Design the shaft of a roller that sweeps plastic blocks, 89 mm wide, into a robot. Four lengths of rubber tube, 7.9 mm in diameter, stick out of it on both sides and do the sweeping.

Datum: the shoulder of the servo's hub, where the shaft begins.
- The hub offers a stub 8 mm in diameter and 10 mm long, with a flat. The head of the hub's M3 screw, 5.7 mm across, stands 1.65 mm beyond the stub's end. The hub drives with 0.46 N m at most.
- At the other end a ball bearing, 8 x 14 x 5 mm, sits from 125 to 130 mm. Its inner ring is 10.9 mm across. It slides on and off with its cap.
- The shaft goes in through a 16.2 mm hole at the bearing end.
- The block's centre passes 58 mm from the datum, and the sweep mustn't turn the block.
- Worn tubes are replaced by hand, without glue.
- One piece.

This is a lathe part, 130 mm long, in 6061-T6. The body is 12 mm in diameter. At the servo end it grows to a 15 mm collar, which still passes the 16.2 mm hole and gives an M4 set screw thread enough to press on the stub's flat. The bore there is 8.05 mm, and 12.2 mm deep to clear the screw's head on the stub.

The far journal is 7.99 mm, a sliding fit. Behind it a 10 mm shoulder touches only the bearing's inner ring.

The tubes pass through cross holes of 7.5 mm, 0.4 mm under their size, so the rubber grips. The outer two holes are 76 mm apart and point the same way: they strike both ends of the block together and don't turn it. The inner two stand at 90° to the outer two, to spread the strokes, and they too share one angle. At two angles each would strike alone, 12 mm off the block's centre, and turn it.

A cross hole leaves two segments of 14.7 mm². Full torque puts 460 / 9.4 = 49 N across each, about 3 MPa of shear.

The part in build123d (millimetres):

```python
"""Spindle, along z. The block's centre passes at z = 0; the hub's shoulder is at z = 58 and the bearing's end at z = -72."""

from build123d import *

SHAFT = 8
BEARING_W = 5
BEARING_FLANGE = 1
LEAD_IN = 0.5
HORN_FACE = 18
HORN_PILOT = 2
SHELL_HALF = 68
SHELL_PAD = 10
SPINDLE_D, COLLAR_D, COLLAR_L, SPINDLE_BORE_L, WHISKER_HOLE = 12, 15, 10, 12.2, 7.5
SPINDLE_ENDS = (-SHELL_HALF - BEARING_W + BEARING_FLANGE, SHELL_HALF + SHELL_PAD - HORN_FACE - HORN_PILOT)
WHISKERS = [(-38, -60), (-12, 30), (12, 30), (38, -60)]  # (z, angle); the outer two strike together, and so do the inner two
CUT = Mode.SUBTRACT
STANDING = (Align.CENTER, Align.CENTER, Align.MIN)


def cylinders(d, z0, z1, points=((0, 0),), mode=Mode.ADD, plane=Plane.XY):
    with Locations(*(plane.location * Pos(x, y, z0) for x, y in points)):
        Cylinder(d / 2, z1 - z0, align=STANDING, mode=mode)


def holes(d, z0, z1, points=((0, 0),), plane=Plane.XY):
    cylinders(d, z0, z1, points, CUT, plane)


def outline(points, radius=0, plane=Plane.XY):
    """A polygon with rounded corners."""
    turn = sum(a[0] * b[1] - a[1] * b[0] for a, b in zip(points, points[1:] + points[:1]))
    with BuildSketch(plane) as sketch:
        Polygon(*(points if turn > 0 else points[::-1]), align=None)
        if radius:
            fillet(sketch.vertices(), radius)
    return sketch.sketch


def turned(points, mode=Mode.ADD):
    """Revolves a profile of (radius, z) about z."""
    revolve(outline(points, plane=Plane.XZ), Axis.Z, mode=mode)


JOURNAL_D = SHAFT - 0.01  # g6: the cap with its bearing slides on and off
SPINDLE_SET_SCREW, SPINDLE_BORE, SPINDLE_SHOULDER_D = SPINDLE_ENDS[1] - COLLAR_L / 2, SHAFT + 0.05, 10

(z0, z1), r, collar, journal = SPINDLE_ENDS, SPINDLE_D / 2, COLLAR_D / 2, JOURNAL_D / 2
with BuildPart() as part:
    turned([(0, z0), (journal - LEAD_IN, z0), (journal, z0 + LEAD_IN), (journal, z0 + BEARING_W), (SPINDLE_SHOULDER_D / 2, z0 + BEARING_W), (SPINDLE_SHOULDER_D / 2, z0 + BEARING_W + 1), (r, z0 + BEARING_W + 2), (r, z1 - COLLAR_L - 1.5), (collar, z1 - COLLAR_L), (collar, z1 - LEAD_IN), (collar - LEAD_IN, z1), (0, z1)])
    holes(SPINDLE_BORE, z1 - SPINDLE_BORE_L, z1)
    holes(4, 0, collar, [(0, SPINDLE_SET_SCREW)], Plane.YZ)
    for y, angle in WHISKERS:
        holes(WHISKER_HOLE, -r, r, [(0, y)], Plane.YZ.rotated((0, 0, angle)))

result = part.part
```
